Users set the point where a syringe pump stops by moving a small dog along the pump's carriage. Please design the dog. It carries an 8 x 4 mm magnet that opens a switch under the deck.

From the lead screw's axis, the carriage's right end is at x 53, its top at 19 and its underside at -24, with 4 mm corner radii. It is 30 mm thick along the travel. A 5 mm steel pin runs along the travel at (47, 27), above the carriage. The pusher plate stands in front and a bush flange behind, and they stop the dog at its ends. It needs 18 mm of adjustment between them.

The magnet belongs at x 44, facing down, 1 mm above the deck at -36. A side wall stands at x 60, up to a height of -16. The dog must not turn on the pin, and must be locked and freed by gloved fingers. It carries no drive force. Expect occasional solvent drips. 200 a year.

With 30 mm between the stops and 18 mm of adjustment, the dog can be 12 mm thick. I mill it from acetal, which slides well on a steel pin.

It is a C that reaches round the carriage's end with 0.25 mm of play above, beside and below. That close fit, not the pin, keeps it from turning. The spine beside the carriage is 5.25 mm wide and ends at x 58.5, 1.5 mm short of the side wall.

The head above the carriage has a 5.1 mm hole for the pin. An M4 thread comes in from the outer side and meets that hole after about 9 mm, a little over two diameters. A thumb screw in it bears on the pin and locks the dog without tools.

The foot reaches down to -35. Its lower edge has a seat of 7.91 mm, 4 mm deep, into which the magnet is pressed. A pilot hole 1 mm deeper gives the reamer room.

The part in build123d (millimetres):

```python
"""Limit dog. x and y count from the lead screw's axis, with y upward; z runs forward along the travel from the dog's rear face."""

from build123d import *

LEAD_IN = 0.5  # chamfer at the mouth of a seat
DECK_TOP = -36
PUSHER_BOTTOM = -24
CARRIAGE_W = 106
CARRIAGE_TOP = 19
CARRIAGE_R = 4
MAGNET_L = 4
MAGNET_SEAT_D = 7.91
MAGNET_PILOT = 7.8
MAGNET_PILOT_DEPTH = 5
MAGNET_X = 44
MAGNET_H = DECK_TOP + 1
DOG_T, DOG_PLAY, DOG_OUTER, DOG_TOP, DOG_HEAD_X, DOG_FOOT_X, DOG_R = 12, 0.25, 58.5, 35, 27, 37, 2
DOG_PIN = (47, 27)
DOG_PIN_FREE = 5.1
DOG_INNER, DOG_OVER, DOG_UNDER = CARRIAGE_W / 2 + DOG_PLAY, CARRIAGE_TOP + DOG_PLAY, PUSHER_BOTTOM - DOG_PLAY  # it reaches round the carriage's end
DOG_OUTLINE = [(DOG_OUTER, DOG_TOP, DOG_R), (DOG_OUTER, MAGNET_H, DOG_R), (DOG_FOOT_X, MAGNET_H, DOG_R), (DOG_FOOT_X, DOG_UNDER, DOG_R),
               (DOG_INNER, DOG_UNDER, CARRIAGE_R), (DOG_INNER, DOG_OVER, CARRIAGE_R), (DOG_HEAD_X, DOG_OVER, DOG_R), (DOG_HEAD_X, DOG_TOP, DOG_R)]
DOWN = (Align.CENTER, Align.CENTER, Align.MAX)


def facing(point, way):
    """A place whose z points out of the work."""
    return Plane(origin=point, z_dir=way).location


def on_face(points, z):
    """Places on a plate's upper face."""
    return [Pos(x, y, z) for x, y in points]


def on_end(y, way, across, z):
    """Places on the edge at y, which looks along way."""
    return [facing((x, y, z), (0, way, 0)) for x in across]


def holes(places, d, depth):
    with Locations(*places):
        Cylinder(d / 2, depth, align=DOWN, mode=Mode.SUBTRACT)


def lead_ins(places, d, size=LEAD_IN):
    with Locations(*places):
        Cone(d / 2, d / 2 + size, size, align=DOWN, mode=Mode.SUBTRACT)


def seats(places, d, depth):
    holes(places, d, depth)
    lead_ins(places, d)


def magnet_seats(places):
    seats(places, MAGNET_SEAT_D, MAGNET_L)
    holes(places, MAGNET_PILOT, MAGNET_PILOT_DEPTH)


def rounded_outline(corners):
    with BuildSketch(mode=Mode.PRIVATE) as outline:
        Polygon(*[(x, y) for x, y, _ in reversed(corners)], align=None)
        for x, y, radius in corners:
            fillet(outline.vertices().sort_by_distance((x, y, 0))[0], radius)
    return outline.sketch


DOG_FOOT_EDGE, DOG_SIDE_EDGE = on_end(MAGNET_H, -1, [MAGNET_X], DOG_T / 2), [facing((DOG_OUTER, DOG_PIN[1], DOG_T / 2), (1, 0, 0))]

with BuildPart() as dog:
    extrude(rounded_outline(DOG_OUTLINE), amount=DOG_T)
    seats(on_face([DOG_PIN], DOG_T), DOG_PIN_FREE, DOG_T)
    holes(DOG_SIDE_EDGE, 4, DOG_OUTER - DOG_PIN[0])
    magnet_seats(DOG_FOOT_EDGE)

result = dog.part
```
